- Tread of a driven wheel on an indoor robot. It must grip dry concrete, run quietly and leave no marks.
- The aluminium rim is 142 mm in diameter and 38.1 mm wide, with 0.5 mm chamfers. Its seat has two grooves, 5 mm wide and 3 mm deep, 11 mm either side of the middle, and eight radial holes between them, 8 mm in diameter and 5 mm deep.
- The wheel turns at 250 rpm and must then reach 2 m/s.
- A fixed cover roofs the wheel 175 mm above the floor, and the axle can rise 6 mm toward it. Fixed plates stand 1.3 mm inside and 4.9 mm outside the rim.
- Load 2.0 kN, peak torque 70 N m, frequent turning on the spot.
- 1,200 a year.

At 250 rpm, 2 m/s needs at least 153 mm of diameter. I take 156.4 mm, which leaves a 7.2 mm tread and stays under the cover.

TPU resists scuffing and is moulded straight onto the primed rim, so there is no separate ring to fit. It flows into the grooves, which hold it sideways, and into the eight holes, which hold it in rotation if the bond lets go. 70 N m at the rim is 986 N, or 123 N on each plug.

The tread is 37.1 mm wide and stops at the rim's chamfers, clear of the plates. Its face is crowned by 0.6 mm on the radius, with 3 mm rounded edges, so turning on the spot scrubs the middle rather than an edge. The mould parts at the crown.

The part in build123d (millimetres):

```python
"""Tyre, turned about z, with the rim's inner face on z = 0 and its middle at z = 19.05."""

import math
from build123d import *

SIDES = (-1, 1)  # below and above the rim's middle, along z


def tan(degrees):
    return math.tan(math.radians(degrees))


PITCH = {3: 0.5, 4: 0.7, 5: 0.8, 6: 1, 8: 1.25, 10: 1.5}
LEAD_IN = 0.5
TYRE_D = 156.4
TYRE_W = 38.1
RIM_D = 142
RIM_GROOVE, RIM_GROOVE_Z, RIM_KEY, RIM_KEYS = (5, 3), 11, (8, 5), 8  # width or diameter, and depth: the tread locks into two grooves and a ring of holes


def at(origin, z=(0, 0, 1), x=None):
    return Plane(origin, z_dir=z, x_dir=x or ((0, 1, 0) if z[0] else (1, 0, 0))).location


def bore(d, depth=None, sink=0.0, tapped=False):
    """What a drill takes out, from z = 0 down: through if depth is None; sink is the countersink's diameter. A tapped hole keeps its core for three pitches more."""
    r, core = d / 2, (d - PITCH.get(d, 0)) / 2
    mouth = [(0, 0), (sink / 2, 0), (r, r - sink / 2)] if sink else [(0, 0), (r, 0)]
    if depth is None:
        foot = [(r, -80), (0, -80)]
    elif tapped:
        end = depth + 3 * PITCH[d]
        foot = [(r, -depth), (core, -depth), (core, -end), (0, -end - core / tan(59))]
    else:
        foot = [(r, -depth), (0, -depth - r / tan(59))]
    return turned(mouth + foot)


def turned(profile):
    """A solid of revolution about z from (radius, z) points."""
    return Solid.revolve(Face(Wire.make_polygon([(r, 0, z) for r, z in profile])), 360, Axis.Z)


def tread_locks():
    """The grooves and holes in the rim that the tread fills."""
    r, (width, deep) = RIM_D / 2, RIM_GROOVE
    grooves = [Pos(0, 0, TYRE_W / 2 + s * RIM_GROOVE_Z) * turned([(r - deep, -width / 2), (r + 1, -width / 2), (r + 1, width / 2), (r - deep, width / 2)]) for s in SIDES]
    return grooves + [Rot(0, 0, 360 * k / RIM_KEYS) * at((r + 1, 0, TYRE_W / 2), (1, 0, 0)) * bore(RIM_KEY[0], RIM_KEY[1] + 1) for k in range(RIM_KEYS)]


crown, edge = TYRE_D / 2, TYRE_D / 2 - 0.6
with BuildPart() as tyre:
    with BuildSketch(Plane.XZ) as section:
        with BuildLine():
            Polyline((edge, TYRE_W - LEAD_IN), (RIM_D / 2, TYRE_W - LEAD_IN), (RIM_D / 2, LEAD_IN), (edge, LEAD_IN))
            ThreePointArc((edge, LEAD_IN), (crown, TYRE_W / 2), (edge, TYRE_W - LEAD_IN))
        make_face()
        fillet(section.vertices().group_by(Axis.X)[-1], 3)
    revolve(axis=Axis.Z)
    add(tread_locks())

result = tyre.part
```
